This plate ties together the cross pieces of a 600 g robot motorcycle that falls over daily indoors. Positions are y/z in mm, rearward and up from the floor under the front axle. The inner face lies 15 from the centreline.

Screws, 2.9 mm:
- tray 41/22.5, 41/30, 93.5/22.5, 93.5/30
- bulkhead 88/89, 93.5/38.5
- servo mount 31.5/83, 44/75
- deck 66/89, 110/89
- drive mount 130/78.5, sliding 2 along y
- outer fall guard 66/89, 88/89

Locating sockets, 3.2 wide, at least 1.8 deep:
- tray 50/24, 84/24
- bulkhead 88/83, 89.4/38.5
- servo mount 31.5/88, 44/88
- drive mount 119/87.5, 130/87.5

Steering head: M3 at -0.1/84.1 and 7.3/83.6; tenon 3 × 9.5 × 1.3 at 12.6/83.2, top leaning 4° rearward.

Passing through: flywheel 60 × 4 at 103/57.5; coaxial motor 42 across, y 54 to 86.5. A 9 mm magnet at 120.5/67 enters 0.6, sliding with the drive mount.

Rear axle: M6 at 160/32.5; its 11.5 mm sleeve ends 1.6 inboard.

Round the plate's edge: the deck lies on top at z 92. The front wheel, 65 × 22 at 0/32.5, and its fork, 34.8 wide and 17 deep with its top at 2.8/72.4, steer 30° each way and must swing clear.

Yearly: 200.

Of the frame's pieces, all but the fall guard mate with the inner face, so I print the plate in PLA, lying on its outer face. Pegs and boss then rise from it without support, and no mould is needed for 200.

- The plate is 2.5 mm thick. Its pegs are 3 mm across and 1.6 mm long, which leaves 0.2 mm in the sockets both ways. They hold each cross piece in place while its screws go in.
- The motor stands 6 mm past the inner face, so it gets a 34 mm square window. The flywheel gets a slot of 7 × 55 mm, with 1.5 mm free on each side of the disc.
- A mortise takes the tenon and sets the 4° lean, which two screws in clearance holes would not.
- The drive mount's hole is slotted by 2 mm. The magnet runs in a pocket 1.3 mm deep, which leaves 1.2 mm of wall.
- Round the axle, a 15 mm boss has a recess 0.6 mm deep that holds the sleeve until the axle is in.
- The front edge slopes from 8/76 to 37/59 to let the fork swing. At 13° of steering the fork's rear top corner comes to 15.0/71.5, where the edge is at z 71.9: a gap of only 0.3 mm, which print errors and the tenon's play can use up. Swing the first fork from lock to lock; if it rubs, raise both ends of the slope by 1 mm.

The model, in build123d:

```python
"""Right side plate. Origin: the rear axle, on the outer face; x runs inward, y rearward, z up."""

from math import acos, atan2, cos, dist, pi, radians, sin
from build123d import *

TYRE_D, WHEELBASE, RAKE = 65, 160, 4
AXLE_Z = TYRE_D / 2
REAR_AXLE = (WHEELBASE, AXLE_Z)
FLYWHEEL_Z = 57.5
M3_CLEAR = 3.4
M6_CLEAR = 6.4
LEAD_IN = 0.4  # chamfer on the pegs' tips
PRINT_PLAY = 0.2  # round what drops into a printed pocket
PLATE_T, HALF_IN = 2.5, 15
FRAME_TOP, FRAME_BOTTOM, BAY_Y = 92, 17.5, 37
NOSE_Y, CHIN, KNEE_Z = -5, (8, 76), 59
SHOULDER_Y, HEEL_Y, TAIL_R = 140.5, 138, 9.5
MOTOR_WINDOW_Y, MOTOR_WINDOW = 70.5, 34
SLOT_Y, SLOT_W, SLOT_H = 103, 7, 55
TOP_ROW_Z, TOP_ROW_Y, TOP_ROW_PITCH = 89, 88, 22
DECK_SCREWS = [(TOP_ROW_Y + k * TOP_ROW_PITCH, TOP_ROW_Z) for k in (-1, 1)]
TRAY_SCREW_Y, TRAY_SCREW_Z = (41, 93.5), (22.5, 30)
TRAY_SCREWS = [(y, z) for y in TRAY_SCREW_Y for z in TRAY_SCREW_Z]
BULKHEAD_SCREWS = [(TOP_ROW_Y, TOP_ROW_Z), (TRAY_SCREW_Y[1], 38.5)]
SERVO_MOUNT_SCREWS = [(31.5, 83), (44, 75)]
DRIVE_MOUNT_SCREW = (130, 78.5)
TENSION_TRAVEL = 2  # the drive mount slides this far to tension the belt
LOCATOR_D = 3
LOCATOR_L = 1.6
TRAY_PEGS, BULKHEAD_PEGS = [(50, 24), (84, 24)], [(TOP_ROW_Y, 83), (89.4, BULKHEAD_SCREWS[1][1])]
SERVO_MOUNT_PEGS, DRIVE_MOUNT_PEGS = [(y, 88) for y, _ in SERVO_MOUNT_SCREWS], [(119, 87.5), (130, 87.5)]
AXLE_BOSS_D, AXLE_RECESS = 15, 0.6  # a boss pilots the rear wheel's sleeve until the axle is in
LEDGE_SCREWS = [DECK_SCREWS[0], BULKHEAD_SCREWS[0]]
PLAIN_SCREWS = [DECK_SCREWS[1], BULKHEAD_SCREWS[1], *TRAY_SCREWS, *SERVO_MOUNT_SCREWS, DRIVE_MOUNT_SCREW]
SKATE_HUB_W = 24
SPACER_D = 11.5
SLEEVE_FLANGE = 1.4
FORK_IN = SKATE_HUB_W / 2 + SLEEVE_FLANGE
HEAD_BOTTOM = 43.7
HEAD_H = 15.5
HEAD_DEPTH = 15
HEAD_SCREW_PITCH = 7.4
HEAD_MID = HEAD_BOTTOM + HEAD_H / 2
HEAD_BACK = 3
TENON_L = 1.3
TENON_PLAY = 0.15
TENON_H = HEAD_H - 2 * HEAD_BACK
BELT_PITCH = 2
BELT_L = 188
PITCH_LINE = 0.254
MOTOR_TEETH, WHEEL_TEETH = 20, 60
DRIVE_Y = 120.5
MAGNET_D = 9
UNDER = (Align.CENTER, Align.CENTER, Align.MAX)
SIDES = (-1, 1)


def on_steering(ahead, height):
    """(y, z) of a point that lies ahead of the steering axis, at a height along it."""
    a = radians(RAKE)
    return height * sin(a) - ahead * cos(a), AXLE_Z + height * cos(a) + ahead * sin(a)


def tip_radius(teeth):
    return teeth * BELT_PITCH / (2 * pi) - PITCH_LINE


def belt_centres():
    """Centre distance at which the belt fits both pulleys."""
    straight = BELT_L - (WHEEL_TEETH + MOTOR_TEETH) * BELT_PITCH / 2
    step = 2 * (tip_radius(WHEEL_TEETH) - tip_radius(MOTOR_TEETH))
    return (straight + (straight ** 2 - 2 * step ** 2) ** 0.5) / 4


HEAD_SCREWS = [on_steering(k * HEAD_SCREW_PITCH / 2, HEAD_MID) for k in SIDES]
DRIVE_Z = AXLE_Z + (belt_centres() ** 2 - (WHEELBASE - DRIVE_Y) ** 2) ** 0.5
PLATE_AT = (0, *REAR_AXLE)


def elevation(origin, x=0):
    """A sketch plane at x, dimensioned in the frame's (y, z), for a piece that has its origin there."""
    return Plane((x - origin[0], -origin[1], -origin[2]), x_dir=(0, 1, 0), z_dir=(1, 0, 0))


def tangent(a, b):
    """Ends of the outer tangent from circle a to circle b, each (u, v, radius), going anticlockwise."""
    turn = atan2(b[1] - a[1], b[0] - a[0]) - acos((a[2] - b[2]) / dist(a[:2], b[:2]))
    return [(c[0] + c[2] * cos(turn), c[1] + c[2] * sin(turn)) for c in (a, b)]


def wrapped(*circles):
    """The face inside a band drawn anticlockwise round circles; radius 0 is a corner."""
    runs = [tangent(a, b) for a, b in zip(circles, circles[1:] + circles[:1])]
    with BuildSketch(mode=Mode.PRIVATE) as face:
        with BuildLine():
            for run, following in zip(runs, runs[1:] + runs[:1]):
                line = Line(*run)
                if dist(run[1], following[0]) > 1e-6:
                    TangentArc(run[1], following[0], tangent=line % 1)
        make_face()
    return face.sketch


def side_plate_outline():
    with BuildSketch(elevation(PLATE_AT), mode=Mode.PRIVATE) as outline:
        add(wrapped((NOSE_Y, FRAME_TOP, 0), (NOSE_Y, CHIN[1], 0), (*CHIN, 0), (BAY_Y, KNEE_Z, 0), (BAY_Y, FRAME_BOTTOM, 0),
                    (HEEL_Y, FRAME_BOTTOM, 0), (*REAR_AXLE, TAIL_R), (SHOULDER_Y, FRAME_TOP, 0)))
        with Locations((MOTOR_WINDOW_Y, FLYWHEEL_Z)):
            Rectangle(MOTOR_WINDOW, MOTOR_WINDOW, mode=Mode.SUBTRACT)
        with Locations((SLOT_Y, FLYWHEEL_Z)):
            Rectangle(SLOT_W, SLOT_H, mode=Mode.SUBTRACT)
        with Locations(*PLAIN_SCREWS[:-1], *LEDGE_SCREWS, *HEAD_SCREWS):
            Circle(M3_CLEAR / 2, mode=Mode.SUBTRACT)
        with Locations(DRIVE_MOUNT_SCREW):
            SlotCenterToCenter(TENSION_TRAVEL, M3_CLEAR, mode=Mode.SUBTRACT)
        with Locations(REAR_AXLE):
            Circle(M6_CLEAR / 2, mode=Mode.SUBTRACT)
    return outline.sketch


def side_plate(side):
    """What both plates share. x runs from 0 to the plate's thickness."""
    face, inward, boss = PLATE_T * (side < 0), (-side, 0, 0), HALF_IN - FORK_IN + AXLE_RECESS
    with BuildPart(mode=Mode.PRIVATE) as plate:
        extrude(side_plate_outline(), PLATE_T, dir=(1, 0, 0))
        with BuildSketch(elevation(PLATE_AT, face)):
            with Locations(*TRAY_PEGS, *BULKHEAD_PEGS, *SERVO_MOUNT_PEGS, *DRIVE_MOUNT_PEGS):
                Circle(LOCATOR_D / 2)
        extrude(amount=LOCATOR_L, dir=inward)
        chamfer(plate.edges().group_by(Axis.X)[0 if side > 0 else -1], LEAD_IN)
        with BuildSketch(elevation(PLATE_AT, face)):  # mortise for the head block's tenon
            with Locations(on_steering(-(HEAD_DEPTH + HEAD_BACK) / 2, HEAD_MID)):
                Rectangle(HEAD_BACK + TENON_PLAY, TENON_H + TENON_PLAY, -RAKE)
        extrude(amount=TENON_L + PRINT_PLAY, dir=(side, 0, 0), mode=Mode.SUBTRACT)
        with Locations(Location((face - side * boss, 0, 0), (0, -side * 90, 0))):
            Cylinder(AXLE_BOSS_D / 2, boss, align=UNDER)
            CounterBoreHole(M6_CLEAR / 2, (SPACER_D + PRINT_PLAY) / 2, AXLE_RECESS, boss)
    return plate.part


with BuildPart() as plate:
    add(side_plate(-1))
    with BuildSketch(elevation(PLATE_AT, PLATE_T)):  # room for the encoder's magnet
        with Locations((DRIVE_Y, DRIVE_Z)):
            SlotCenterToCenter(TENSION_TRAVEL, MAGNET_D + 2)
    extrude(amount=-1.3, mode=Mode.SUBTRACT)

result = plate.part
```
